Roof for a 105 g toy car. It should look fast, tie the tops of the two side walls together, and survive being used as a handle, which is about 1 N.

Work from the middle of its front edge, with distances along the roof, which rises 9° to the rear. The side walls are 2 mm thick, centred at x ±24, and support you from 1 to 43 mm. Each has two tabs, 3 mm wide and 1.8 mm high, centred at 19.2 and 26.8 mm, and takes a 2 mm screw from above at 23 mm.

An infrared receiver looks upward just ahead of your front edge, so nothing may reach forward of it. You have up to 50 mm to each side and 70 mm to the rear. We need 20,000 a year. Children handle it all the time, so mind the corners.

A flat plate set at 9° already reads as a wing, so I cut it from 2 mm plywood by laser and put the styling in the outline.

It spans 78 mm and runs back 56.6 mm at the middle, with two swept tips at 55 mm. The front edge is straight across the body, so the receiver keeps its view.

Each side wall's tabs enter slots of 2.1 × 3.1 mm. They take sideways knocks, while one screw per side takes the lift: 1 N over two screws is 0.5 N each.

Three triangular windows, about 26 mm wide and 12 mm deep, lie along the middle with 4.6 mm between them. A slanted slot near each tip leaves a 3.5 mm rib outside it. A drop on the tip may break that rib. Outer corners are rounded by 1.5 to 4 mm for small hands.

The part in CadQuery (millimetres):

```python
"""Wing."""

import cadquery as cq

PLY = 2  # every plate is 2 mm basswood plywood
SLOT = PLY + 0.1  # each slot takes one sheet; PLY is set to the thickness measured on the batch
END_PLAY = 0.1  # along a tab
CORNER = 0.5  # the blunt corners of the slanted slots; the tab slots' corners are square, and all others have their own radius
DECK_HALF = 23  # from the middle to each side wall's inner face
SIDE_OUT = DECK_HALF + PLY
SCREW_CLEAR = 2.2
TAB_W = 3
TAB_OFFSET = 3.8  # a tab on each side of the screw
WING_SCREW = 23
WING_HALF, WING_TIP = 39, 55
WING_EDGE = [(SIDE_OUT, 0, 2), (WING_HALF, 11.5, 2), (WING_HALF, WING_TIP, 1.5), (34.5, WING_TIP, 1.5), (25.3, 42, 2), (0, 57.3, 4)]
WING_SLOT = [(29.7, 14.7, 0.3), (35.5, 22), (35.5, 39.4, 0.3), (29.7, 32)]
CHEVRON = [(0, 12.6, 2), (15, 0, 1)]
CHEVRON_FIRST, CHEVRON_PITCH, CHEVRONS = 5, 16.6, 3


def rounded(corners, radius=CORNER):
    """A polygon with round corners, one sheet thick: (u, v) takes the common radius, (u, v, r) its own."""
    outline = cq.Wire.makePolygon([cq.Vector(*c[:2]) for c in corners], close=True)
    for u, v, *own in corners:
        corner = min(outline.Vertices(), key=lambda p: (p.Center() - cq.Vector(u, v)).Length)
        outline = outline.fillet2D(own[0] if own else radius, [corner])
    return cq.Workplane("XY").add(outline).toPending().extrude(PLY)


def both_sides(half):
    """The corners of a left half, and back along the right."""
    return half + [(-x, *rest) for x, *rest in reversed(half) if x]


def tab_slots(offset=TAB_OFFSET):
    """Two slots along y at each side wall, with the screw's hole between them."""
    return (
        cq.Workplane("XY", origin=(0, WING_SCREW, 0))
        .rarray(DECK_HALF + SIDE_OUT, 2 * offset, 2, 2)
        .rect(SLOT, TAB_W + END_PLAY)
        .extrude(PLY)
        .rarray(DECK_HALF + SIDE_OUT, 1, 2, 1)
        .circle(SCREW_CLEAR / 2)
        .extrude(PLY)
    )


wing = rounded(both_sides(WING_EDGE))
for k in range(CHEVRONS):
    wing = wing.cut(rounded(both_sides(CHEVRON)).translate((0, CHEVRON_FIRST + k * CHEVRON_PITCH, 0)))
for side in (1, -1):
    wing = wing.cut(rounded([(side * x, *rest) for x, *rest in WING_SLOT]))
wing = wing.cut(tab_slots())

result = wing
```
